Please design the removable air inlet at the control end of a canopied generator set. It also gives access to the alternator's diodes and bearing.

Datum is the centre of the wall opening, which is 600 wide and 316 high.
- Wall: M8 threads at x = -326, 0 and 326, z = ±181. A flat gasket lies between wall and panel.
- Room on the wall: 212 up, to the stop button's shroud, and 212 down, to the wall's foot.
- A rain scoop sits on the panel's back, 536 wide inside. The top of its floor meets the panel at z = -127, and its open top is at z = 136. Water on that floor must run out through the panel.

Air: 0.30 m³/s, at 5.5 m/s or less through the openings. It stands outdoors in rain; the target is IP23. Moving parts have their own guards inside. Quantity: 300 a year.

The panel has to pass air, shed the scoop's water and come off for service. It is a flat plate of 2 mm DC01, laser cut and powder coated once the scoop is welded on. At 300 a year, a laser needs no tool for the 130 openings.

Each opening is 37 x 12, in ten columns and thirteen rows. That is 130 x 37 x 12 = 57,700 mm², so 0.30 m³/s passes at 5.2 m/s. An eleventh column would make the field 537 wide, more than the scoop's 536. The lowest row starts at z = -127, level with the scoop's floor, and drains it. The top row ends at 87, so spray must climb 49 to get over the scoop.

The plate is 690 x 398. It laps the opening by 45 at the sides and 41 above and below, which gives the gasket a rim with room for six 9 mm holes.

For the 2 of IP23, a 12.5 mm ball must not pass. Seven rows of openings 22 high would give about the same area, but let the ball through with 9.5 to spare. Openings 12 high stop it by 0.5. Their rows have a pitch of 16.8, which leaves bars 4.8 high between them. A 12 mm test finger may still enter, so protection from moving parts rests on the inner guards.

The part in build123d (millimetres):

```python
"""Inlet panel."""

import math
from build123d import *

SHEET = 2
BOTH = (-1, 1)
CLEAR = {3: 3.4, 4: 4.5, 5: 5.5, 6: 6.6, 8: 9, 10: 11, 12: 13.5}  # ISO 273, medium
MESH_HOLE, MESH_PITCH = (37, 12), (50, 16.8)  # too low for the 12.5 mm ball of IP2X
INLET_SIZE = (690, 398)
INLET_R = 5
INLET_BOLTS = [(x, s * 181) for x in (-326, 0, 326) for s in BOTH]
INLET_MESH, INLET_MESH_Z = (10, 13), -20.2  # the lowest row starts at the scoop's floor
WAY = {"X": (1, 0, 0), "Y": (0, 1, 0), "Z": (0, 0, 1)}


def grid(count, pitch, at=(0, 0)):
    return [(at[0] + (i - (count[0] - 1) / 2) * pitch[0], at[1] + (j - (count[1] - 1) / 2) * pitch[1])
            for i in range(count[0]) for j in range(count[1])]


def outline(*corners):
    """A sketch through corners (u, v) or (u, v, radius)."""
    points, runs = [Vector(*c[:2]) for c in corners], []
    for k, (corner, point) in enumerate(zip(corners, points)):
        radius = corner[2] if len(corner) > 2 else 0
        if radius:
            back, on = (points[k - 1] - point).normalized(), (points[(k + 1) % len(points)] - point).normalized()
            half = math.acos(back.dot(on)) / 2
            reach, crown = radius / math.tan(half), radius / math.sin(half) - radius
            runs.append((point + back * reach, point + (back + on).normalized() * crown, point + on * reach))
        else:
            runs.append((point,))
    edges = []
    for run, following in zip(runs, runs[1:] + runs[:1]):
        if len(run) == 3:
            edges.append(Edge.make_three_point_arc(*run))
        if (following[0] - run[-1]).length > 1e-6:
            edges.append(Edge.make_line(run[-1], following[0]))
    return Face(Wire(edges))


def rect(u0, u1, v0, v1, radius=0):
    return outline((u0, v0, radius), (u1, v0, radius), (u1, v1, radius), (u0, v1, radius))


def oblong(size, at=(0, 0), radius=0, grow=0):
    u, v = size[0] / 2 + grow, size[1] / 2 + grow
    return rect(at[0] - u, at[0] + u, at[1] - v, at[1] + v, radius)


def disc(diameter, at=(0, 0)):
    return Face(Wire.make_circle(diameter / 2, Plane((*at, 0))))


def discs(diameter, points):
    return [disc(diameter, at) for at in points]


def mesh(count, at):
    return [oblong(MESH_HOLE, p) for p in grid(count, MESH_PITCH, at)]


def pad(axis, start, end, *sketches, mode=Mode.ADD):
    """Extrudes along an axis; sketches are in (y, z), (x, z) or (x, y)."""
    low = min(start, end)
    plane = {"X": Plane.YZ.offset(low), "Y": Plane.XZ.offset(-low), "Z": Plane.XY.offset(low)}[axis]
    extrude([plane * s for s in sketches], amount=abs(end - start), dir=WAY[axis], mode=mode)


def cut(axis, start, end, *sketches):
    pad(axis, start, end, *sketches, mode=Mode.SUBTRACT)


def flat(axis, start, end, sketch, *holes):
    """A piece of one outline, with its holes."""
    with BuildPart() as part:
        pad(axis, start, end, sketch)
        if holes:
            cut(axis, start, end, *holes)
    return part.part


result = flat('Y', -SHEET, 0, oblong(INLET_SIZE, radius=INLET_R), *mesh(INLET_MESH, (0, INLET_MESH_Z)), *discs(CLEAR[8], INLET_BOLTS))
```
